On each leg of a rover, the inner ball bearing of the wheel's axle needs a seat in an 8 mm plastic plate. Measured outward from the plate's outer face, the bearing, 28 mm across, fills 2.5 to 10.5 mm, and must be free to slide endways. A 5 mm metal gear plate starts at 6 mm. Both plates have 36 mm bores on the axle's line, and the gear plate has four M4 threads on a 52 mm circle, at 45 degrees to the vertical. A spring post, 16 mm wide and 14 mm high with an M5 thread in its end, comes through the plastic 38 mm above the axle and must stand on this part. A motor's body begins 52 mm above the axle. The bearing pushes sideways with 570 N, twice that in bumps. Grit must not enter from the plastic's side. Eighteen a year.

The part has to line up two plates and a bearing on one axis, and spread the load over soft plastic.

I turn it from 6061 bar: a disc 92 mm across and 6 mm thick, with a 35.96 mm spigot 4.5 mm long on each side. The bearing's seat is cut in the same chucking as the gear plate's spigot, so those two agree.

The seat is 28.02 mm, a sliding fit, and 8.3 mm deep for 0.3 mm of end float. A 24 mm relief behind it clears the inner ring. The back stays solid, 5 mm thick, and shuts out grit.

The post's top corners reach 45 mm from the axle, which sets the disc's radius and still clears the motor by 6 mm. The post's screw is countersunk, because the gear plate lies flat over it. Four 4.5 mm holes let screws clamp plastic, disc and gear plate together.

The model, in CadQuery:

```python
"""Bearing flange. z runs outward along the axle from the plastic plate's inner face, so its outer face is z = 8; y points up."""

import cadquery as cq

PLATE = 8  # the plastic plate, of ASA sheet
CLEAR = {3: 3.4, 4: 4.5, 5: 5.5, 6: 6.6}
LEAD_IN = 0.4
POST_UP = 38
POST_SINK = 11.4
BEARING_D, BEARING_W = 28, 8  # 6001-2RS
SEAT_FIT = 0.02
END_FLOAT = 0.3
FLANGE_SEAT = BEARING_D + SEAT_FIT
FLANGE_D, FLANGE_T, FLANGE_PCD, SPIGOT_D, SPIGOT_L, SPIGOT_PLAY, FLANGE_RELIEF, RELIEF_DEEP = 92, 6, 52, 36, 4.5, 0.04, 24, 10
MOTOR_AT = PLATE + FLANGE_T


spigot = (
    cq.Workplane("XY", origin=(0, 0, PLATE - SPIGOT_L))
    .circle((SPIGOT_D - SPIGOT_PLAY) / 2)
    .extrude(FLANGE_T + 2 * SPIGOT_L)
)

flange = (
    cq.Workplane("XY", origin=(0, 0, PLATE))
    .circle(FLANGE_D / 2)
    .extrude(FLANGE_T)
    .union(spigot)
    .faces(">Z").workplane().hole(FLANGE_SEAT, BEARING_W + END_FLOAT)
    .faces(">Z").workplane().hole(FLANGE_RELIEF, RELIEF_DEEP)
    .faces("<Z or >Z").edges().chamfer(LEAD_IN)
    .copyWorkplane(cq.Workplane("XY", origin=(0, 0, MOTOR_AT)))
    .polarArray(FLANGE_PCD / 2, 45, 360, 4)
    .hole(CLEAR[4])
    .pushPoints([(0, POST_UP)])
    .cskHole(CLEAR[5], POST_SINK, 90)
)

result = flange
```
